When its coil is on, a solenoid pilot's fixed pole draws a 5 mm armature back by 0.3 mm; when it is off, the pole vents the pilot air through itself to the rear. Measured from the open end of the thin guide tube, 5.1 mm inside and 5.8 mm outside, the armature's stop ring rests 7.45 mm in, and inside its 1.6 mm hole a sprung rubber pad at 7.63 mm must close the vent after 0.18 mm of travel; the steel yoke's 5.9 mm eye lies 3.4 to 4.9 mm beyond the tube's end. The lift is to be set at assembly and then stay, against 20 N of air at 10 bar, with a 3.5 × 1 mm O-ring sealing in the tube; the air is at -5 to 50 °C, and two a valve make 100,000 a year.

One piece serves as magnet pole, vent seat and adjustment, so it is turned from 430 stainless, which is magnetic and resists damp air. Pole and seat are cut in one holding, because the seat must stand exactly 0.3 mm proud for the pad to close at 0.18 mm.

The seat's rim is 0.75 mm across and widens to 1.35 mm at the pole, inside the stop ring's 1.6 mm hole. A 0.6 mm hole runs through it and opens into a 1.6 mm duct to the rear.

The front is 5.05 mm and slides freely into the tube. Behind the O-ring the diameter is 5.125 mm, 0.025 mm tight, so the core can be pressed in until the lift is right. At that point 0.3 mm is still free before its tail meets the tube, which leaves room to adjust. The groove's 3.5 mm root squeezes the O-ring by 20%.

The 5.8 mm tail reaches through most of the yoke's eye with 0.05 mm of gap a side, a short step for the flux.

The part in build123d (millimetres):

```python
"""Core. Origin on the axis at the pole's face, 7.15 mm inside the tube's open end once set; +X points on into the tube, to the armature.

ARM_X, TUBE_X, CORE_X and CORE_END are places along the pilot, from the seam between its housing and its coil.
"""

from build123d import *

LEAD_IN = 0.4
PLAY = 0.05
PRESS = 0.025
DUCT_D = 1.6
ORIFICE = 0.6
SEAT_D = 0.75
THROAT_L = 3
ARM_X = 2
ARM_L = 15
NOZZLE_H = 0.3
POLE_GAP = 0.35
TUBE_X = -2
TUBE_L = 18.5
TUBE_ID = 5.1
TUBE_OD = 5.8
CORE_X, CORE_END, CORE_LAND, CORE_ROOT, CORE_GROOVE, SETTING = ARM_X - ARM_L - POLE_GAP, -25.3, 1.6, 3.5, 1.3, 0.3
CORE_L, NOSE_L = CORE_X - CORE_END, CORE_X - TUBE_X + TUBE_L + SETTING

nose, grip, tail, seat, root = (TUBE_ID - PLAY) / 2, (TUBE_ID + PRESS) / 2, TUBE_OD / 2, SEAT_D / 2, CORE_ROOT / 2
back = -CORE_LAND - CORE_GROOVE
groove = [(-CORE_LAND, nose), (-CORE_LAND, root), (back, root), (back, nose), (back - LEAD_IN, grip)]
with BuildPart() as p:
    with BuildSketch():
        Polygon((NOZZLE_H, ORIFICE / 2), (NOZZLE_H, seat), (0, seat + NOZZLE_H), (0, nose), *groove, (-NOSE_L, grip), (-NOSE_L, tail),
                (-CORE_L, tail), (-CORE_L, DUCT_D / 2), (-THROAT_L - 0.2, DUCT_D / 2), (-THROAT_L, ORIFICE / 2), align=None)
    revolve(axis=Axis.X)

result = p.part
```
